Slurry leaves an underwater pump through this hose tail, which stands on a stainless flange 110 mm square with a 90 mm bore. The flange's four M8 cap screws, with 13 mm heads, sit at ±45 mm from the bore's centre in both directions and must stay within reach of a key. A 102 mm slurry hose is pushed over the tail and held by band clamps 12 mm wide at most. Inside pressure is 2.5 bar, which tries to push the hose off with 2 kN, and grit and stones up to 40 mm scour the bore at about 4 m/s. Forty tails a year, under water for weeks at a time.

The hose fixes the outside at 102 mm and the flange fixes the bore at 90 mm, so stones meet no step. That leaves a 6 mm wall. Pressure hardly loads it; the thickness is there for the grit to wear.

Against the 2 kN there are three grooves, 12 mm wide and 1.5 mm deep, one for each clamp. The bands press the hose into them, so it can't slide off while they hold. At the grooves 4.5 mm of wall remain. The tail is 100 mm long, which gives all three clamps room, and its end is tapered to start the hose.

The foot is a 106 mm collar, 22 mm high. It stops the hose short of the screws and thickens the wall at the weld, yet stays 4 mm away from the screw heads.

It is turned from hollow bar, which saves boring out a solid one. Stainless 316 keeps rust from under the hose and welds to the flange.

The part in build123d (millimetres):

```python
"""Outlet stub."""

from functools import cache
from math import radians, sin, tan
from build123d import *

OUTLET_BORE = 90
OUTLET_H = 100


def rounded(points, closed=True):
    """Lines through (point, radius) corners, with a tangent arc at each radius."""
    edges, ends = [], []
    for k, (p, r) in enumerate(points):
        a, b = (points[k - 1][0] - p).normalized(), (points[(k + 1) % len(points)][0] - p).normalized()
        half = radians(a.get_angle(b)) / 2
        ends.append((p + a * (r / tan(half)), p + (a + b).normalized() * (r / sin(half) - r), p + b * (r / tan(half))) if r else (p, p, p))
    for k, (start, mid, end) in enumerate(ends):
        if points[k][1]:
            edges.append(Edge.make_three_point_arc(start, mid, end))
        following = ends[(k + 1) % len(ends)][0]
        if (closed or k < len(ends) - 1) and (following - end).length > 1e-6:
            edges.append(Edge.make_line(end, following))
    return Wire(edges)


def outline(*corners):
    """A flat sketch through (x, y) or (x, y, corner radius), facing +Z."""
    face = Face(rounded([(Vector(c[0], c[1]), c[2] if len(c) > 2 else 0) for c in corners]))
    return face if face.normal_at().Z > 0 else -face


def turned(*profile):
    """A half section of (radius, z) corners, for revolve about Z."""
    return Plane.XZ * outline(*profile)


OUTLET_D, OUTLET_ROOT, OUTLET_COLLAR, OUTLET_GROOVES = 102, 99, (106, 22), [(36, 48), (56, 68), (76, 88)]


@cache
def make_outlet_stub():
    """Tail for a 102 mm (4 inch) slurry hose, with grooves for its clamps."""
    r, root, collar, inside = OUTLET_D / 2, OUTLET_ROOT / 2, OUTLET_COLLAR[0] / 2, OUTLET_BORE / 2
    grooves = [p for a, b in OUTLET_GROOVES for p in ((r, a), (root, a), (root, b), (r, b))]
    with BuildPart() as piece:
        revolve(turned((inside, 0), (collar, 0), (collar, OUTLET_COLLAR[1]), (r, OUTLET_COLLAR[1] + 4), *grooves, (r, OUTLET_H - 6), (r - 2, OUTLET_H), (inside + 1, OUTLET_H), (inside, OUTLET_H - 1)), Axis.Z)
    return piece.part


result = make_outlet_stub()
```
